This is the front half of a toy robot's left shoulder. With its back half it must turn in the torso, hold any pose against an 11 g arm, and let the arm lift from 30° to 90° from plumb, with stops at both ends.

The datum is where swing axis and lift axis cross, on the seam. The swing axis rises outward at 18°. Its bearing, split in the torso's own seam, is 13 mm in diameter and runs from 7.7 to 10.85 mm inboard, with room behind it to 15. The arm link's hub is 12 mm wide, centred, with a 5 mm bore; its underside lies 5 mm from the lift axis and its back face 2.5 mm. A 5 x 1.2 mm O-ring, squeezed between the hub and the back half, holds the lift. The back half seats 6.2 mm behind the seam and brings one 2.3 mm screw along the lift axis, whose head seats at 7.7 mm.

Worst load: 70 N at the fingertips, 68 mm from the bearing's middle. 100,000 a year.

The torso's seam can trap a flange, so the shoulder carries half of a 12.8 mm stub with a 16 mm flange. A groove in the stub takes an 11 x 1.2 mm O-ring. The bearing leaves it 1.0 mm, and that squeeze holds the swing. A cone on the stub's end leads the ring on with 45 % stretch.

The groove is the weak section: 11 mm outside, 6.2 mm inside. If both halves act as one ring, 70 N gives 70 x 68 / 117 = 41 MPa, near the strength of ABS. They do so only for a pull along the seam. Pulled to the front or back, they slide on each other and bend singly: 70 x 68 / 48 = 99 MPa, over twice what ABS bears. In ABS the stub would break, so I mould this half in nylon 66 with 50 % glass, good for about 150 MPa when moist, and ask the same of the back half's designer. I round the groove's corners by 0.4 mm and ask for a pull test.

A 4.8 mm post crosses the link's bore and takes the screw in its end, so tightening doesn't pinch the link. The lower end of the slot stops the arm at 30°, and a boss stops it at 90°. The boss also carries a peg that aligns the back half. 70 N lifting the fingertips, 59 mm from the lift axis, presses on the two halves' bosses with 70 x 59 / 8.3 = 500 N. Held only by a rib to the upper wall, they would bend at about 100 MPa. So a second 1.6 mm rib runs from the boss straight back to the inboard wall, and I ask the same rib of the back half. Boss, rib and wall then bend as one section of about 32 mm³: 250 N, 8.1 mm from the crown, gives 250 x 8.1 / 32 = 63 MPa. The rib lies 0.8 mm below the boss's middle, so that the mould's core between the two ribs is over 1.5 mm thick at its foot.

The walls are 1.5 mm. The glass wears a mould, so I ask for hardened steel. This half weighs about 3.5 g, against 2.3 g in ABS, but so near the swing axis that the ring hardly feels it.

The model, in CadQuery:

```python
"""Left shoulder front, in nylon 66 with 50 % glass."""

import math
import cadquery as cq

WALL = 1.5
DRAFT = 1.5  # shells
RIB_DRAFT = 0.7  # bosses and ribs
FIT_DRAFT = 0.55  # pilot holes, bearings and seats
SHUT = 3  # openings, where steel shuts on steel
GAP = 0.1
PILOT_D = 1.9
SHOULDER_TILT = 18
SHOULDER_FLAT = 7.4
SHOULDER_DEEP = 12.6
SHOULDER = [(-SHOULDER_FLAT, -6, 12), (-SHOULDER_FLAT, -11, 9), (-1, -9.8, 6), (6, -8.3, 5), (12.4, -3.7, 4), (13, 6, 3.6), (7, 13.3, 3.6),
            (-1.5, 14, 4), (-SHOULDER_FLAT, 12.3, 8), (-SHOULDER_FLAT, 6.5, 12), (-SHOULDER_FLAT, 0, 12)]
STUB_R, STUB_BORE, STUB_FLANGE, STUB_L, STUB_NOSE = 6.5, 3.1, 8, 3.6, 3.2  # the nose is the flange with its lead-in cone
FLANGE_T, GROOVE_R, THRUST_T = 1, 0.4, 0.3
SWING_RING = (11, 1.2)
HINGE_PLAY = 0.2
SLOT_TOP, MARK_R = 47, 4.7
LINK_W = 12
LINK_UNDER = 5
LINK_BACK = 2.5
POST_D = 4.8
LIFT_RANGE, PEG_D, PEG_BOSS = (30, 90), 1.8, 3.8


def tan(degrees):
    return math.tan(math.radians(degrees))


def polar(r, degrees):
    return r * math.cos(math.radians(degrees)), r * math.sin(math.radians(degrees))


def oblong(x, y, length, width):
    return [(x + a * length / 2, y + b * width / 2) for a, b in ((-1, -1), (1, -1), (1, 1), (-1, 1))]


def outline(corners, inset):
    """The counter-clockwise corners (x, y), drawn in by inset."""
    ring = [cq.Vector(x, y) for x, y in corners]
    points = []
    for a, p, b in zip(ring[-1:] + ring, ring, ring[1:] + ring[:1]):
        u, v = (p - a).normalized(), (b - p).normalized()
        bend = math.atan2(u.cross(v).z, u.dot(v))
        inward = cq.Vector(-u.y - v.y, u.x + v.x).normalized()
        q = p + inward * (inset / math.cos(bend / 2))
        points.append((q.x, q.y))
    return points


def drafted(corners, z0, z1, draft, level=0.0):
    """A prism from z0 to z1 that narrows toward z1; it has its drawn size at level."""
    lean = tan(draft)
    return (
        cq.Workplane("XY", origin=(0, 0, z0))
        .polyline(outline(corners, lean * (z0 - level))).close()
        .workplane(offset=z1 - z0)
        .polyline(outline(corners, lean * (z1 - level))).close()
        .loft(ruled=True)
    )


def turned(profile, at=(0, 0)):
    """A solid of revolution from (radius, height) points, closed on its axis."""
    points = [(0, profile[0][1]), *profile, (0, profile[-1][1])]
    plane = cq.Plane(origin=(at[0], at[1], 0), xDir=(0.6, 0.8, 0), normal=(0.8, -0.6, 0))
    return cq.Workplane(plane).polyline(points).close().revolve(360, (0, 0, 0), (0, 1, 0))


def pin(at, d, z0, z1, draft=RIB_DRAFT):
    """A round of diameter d at z0 that widens toward z1."""
    return turned([(d / 2, z0), (d / 2 + abs(z1 - z0) * tan(draft), z1)], at)


def rounded(full, c, s):
    """Where the ray (c, s) meets the unit superellipse. full: 2 a circle, 20 nearly a square."""
    r = (c ** full + s ** full) ** (1 / full)
    return c / r, s / r


def quadrant(full, wide, high, count):
    """Points on a quarter superellipse, from (1, 0) nearly to (0, 1), closer where it turns."""
    on = lambda k: rounded(full, *polar(1, 89 * k / 400))
    fine = [on(k) for k in range(401)]
    heading = [math.atan2(h ** (full - 1) / high, s ** (full - 1) / wide) for s, h in fine]
    steps = [math.hypot((b[0] - a[0]) * wide, (b[1] - a[1]) * high) + (v - u) * (wide + high) / 7
             for a, b, u, v in zip(fine, fine[1:], heading, heading[1:])]
    run = [0]
    for step in steps:
        run.append(run[-1] + step)
    points = []
    for k in range(count):
        d = run[-1] * k / (count - 1)
        i = min(sum(r <= d for r in run) - 1, 399)
        points.append(on(i + (d - run[i]) / steps[i]))
    return points


def dome(corners, middle, depth, wall=0.0, rings=16, per=3):
    """A half shell's body, lofted from its rim on z = 0 to its crown. corners: (x, y, fullness), the control points of the rim,
    counter-clockwise; depth: the crown. With a wall it is the room inside, and reaches past the parting."""
    rim = []
    for i in range(len(corners)):
        for t in (k / per for k in range(per)):
            weights = ((1 - t) ** 3, 3 * t ** 3 - 6 * t * t + 4, -3 * t ** 3 + 3 * t * t + 3 * t + 1, t ** 3)
            rim.append([sum(w * corners[(i + j - 1) % len(corners)][c] for j, w in enumerate(weights)) / 6 for c in range(3)])
    centre, rise, past = cq.Vector(*middle), depth - wall, 0.2 * (wall > 0)
    curves = []
    for before, (x, y, full), after in zip(rim[-1:] + rim, rim, rim[1:] + rim[:1]):
        out = cq.Vector(after[1] - before[1], before[0] - after[0]).normalized()
        spoke = cq.Vector(x, y) - out * wall - centre
        rib = []
        for s, h in quadrant(full, spoke.Length, rise, rings):
            p = centre + spoke * (s * (1 - h * rise * tan(DRAFT) / spoke.dot(out)))
            rib.append(cq.Vector(p.x, p.y, h * rise - past * (1 - h)))
        rib[-1] = cq.Vector(p.x, p.y, rise)
        curves.append(cq.Wire.assembleEdges([cq.Edge.makeSpline(rib, parameters=list(range(rings)))]))
    skin = cq.Solid.makeLoft(curves + curves[:1])
    ends = [cq.Face.makeFromWires(cq.Wire.assembleEdges([edge])) for edge in skin.Edges() if len(edge.Vertices()) == 1]
    solid = cq.Solid.makeSolid(cq.Shell.makeShell(skin.Faces() + ends)).fix()
    return cq.Workplane(obj=solid)


def pilot(at, end, depth):
    return turned([(PILOT_D / 2 + 0.3, end - 1), (PILOT_D / 2 + 0.3, end), (PILOT_D / 2, end + 0.3),
                   (PILOT_D / 2 - depth * tan(FIT_DRAFT), end + depth)], at)


def shoulder_body(wall=0.0):
    return dome(SHOULDER, (1.5, 1), SHOULDER_DEEP, wall, rings=16, per=5)


def link_angle(lift):
    """The link's direction in the shoulder, for a lift measured from plumb."""
    return lift - 90 - SHOULDER_TILT


def turned_by(point, degrees):
    (x, y), (c, s) = point, polar(1, degrees)
    return x * c - y * s, x * s + y * c


PEG_AT = turned_by((-LINK_BACK - PEG_BOSS / 2 - 0.1, 8.3), link_angle(LIFT_RANGE[1]))  # its boss stops the lifted arm


def link_slot():
    """The slot that the link swings in, whose lower end stops it."""
    low = link_angle(LIFT_RANGE[0])
    corners = [turned_by((3, -LINK_UNDER), low), turned_by((18, -LINK_UNDER), low), (22, -10), polar(22, SLOT_TOP), polar(4, SLOT_TOP)]
    return drafted(corners, -1, LINK_W / 2 + 0.25, SHUT, level=LINK_W / 2)


def flanged_stub(r, flange, face, length, nose, ring):
    """Half a stub along -x from the face, with a groove for its friction ring, the flange that traps it, and a cone that leads the ring on."""
    end, middle, (bore_d, cord) = face - length, face - length / 2, ring
    groove = [(middle + 0.75 * cord, r, 0), (middle + 0.65 * cord, bore_d / 2, GROOVE_R), (middle - 0.65 * cord, bore_d / 2, GROOVE_R),
              (middle - 0.75 * cord, r, 0)]
    corners = [(face + 0.8, 0, 0), (face + 0.8, r, 0), *groove, (end, r, 0), (end - 0.05, flange, 0.2), (end - FLANGE_T, flange, 0.8),
               (end - nose + 0.15, bore_d / 2 - 0.2, 0), (end - nose, 0, 0)]
    profile = cq.Sketch().polygon([(x, y) for x, y, _ in corners + corners[:1]])
    for x, y, radius in corners:
        if radius:
            profile = profile.reset().vertices(cq.selectors.NearestToPointSelector((x, y, 0))).fillet(radius)
    return cq.Workplane("XY").placeSketch(profile.reset()).revolve(180, (0, 0, 0), (1, 0, 0))


def post(end, root, top):
    """A pivot post; a screw goes into its end."""
    r = lambda z: POST_D / 2 + (z - root) * tan(FIT_DRAFT)
    return turned([(r(end) - 0.3, end), (r(end), end + 0.3), (r(top), top)])


def ring_mark(r, top):
    return turned([(r + 0.6, top + 0.5), (r, top - 0.4)]).cut(turned([(r - 1.1, top + 0.6), (r - 0.4, top - 0.5)]))


def shoulder_front():
    """x runs outward along the swing axis, z along the lift axis. The screw draws the back's cheek onto the end of the front's post."""
    cheek, far = LINK_W / 2, LINK_W / 2 + HINGE_PLAY
    room = (
        shoulder_body(WALL)
        .cut(pin(PEG_AT, PEG_BOSS, 0, 20))
        .cut(drafted(oblong(PEG_AT[0], PEG_AT[1] + 4, 1.6, 7), 0, 20, -RIB_DRAFT))
        # This rib backs the boss against the lifted arm
        .cut(drafted(oblong(PEG_AT[0] - 4, PEG_AT[1] - 0.8, 7, 1.6), 0, 20, -RIB_DRAFT))
    )
    collar = (
        cq.Workplane("XY")
        .polyline([(-SHOULDER_FLAT - THRUST_T, 0), (-SHOULDER_FLAT - THRUST_T, STUB_R - 1),
                   (0.05 - SHOULDER_FLAT - THRUST_T, STUB_FLANGE), (1 - SHOULDER_FLAT, STUB_FLANGE), (1 - SHOULDER_FLAT, 0)])
        .close()
        .revolve(180, (0, 0, 0), (1, 0, 0))
    )
    stub_end = -SHOULDER_FLAT - STUB_L - STUB_NOSE - 1.5
    stub_bore = (
        cq.Workplane(cq.Plane(origin=(stub_end, 0, 0), xDir=(0, 0, -1), normal=(1, 0, 0)))
        .circle(STUB_BORE)
        .extrude(-SHOULDER_FLAT + 2.5 - stub_end)
    )
    ring = pin((0, 0), 9.4, cheek, SHOULDER_DEEP - 1.2).cut(pin((0, 0), 7.2, SHOULDER_DEEP, cheek - 1))
    peg = turned([(PEG_D / 2 - 0.3, -2.5), (PEG_D / 2, -2.2), (PEG_D / 2, 0)], PEG_AT)
    return (
        shoulder_body()
        .union(flanged_stub(STUB_R - GAP, STUB_FLANGE, -SHOULDER_FLAT, STUB_L, STUB_NOSE, SWING_RING))
        .union(collar)
        .cut(room)
        .cut(link_slot())
        .cut(stub_bore)
        .union(ring)
        .union(post(-far, cheek, SHOULDER_DEEP - 1))
        .union(peg)
        .cut(pilot((0, 0), -far, LINK_W - 2))
        .cut(ring_mark(MARK_R, SHOULDER_DEEP))
    )


result = shoulder_front()
```
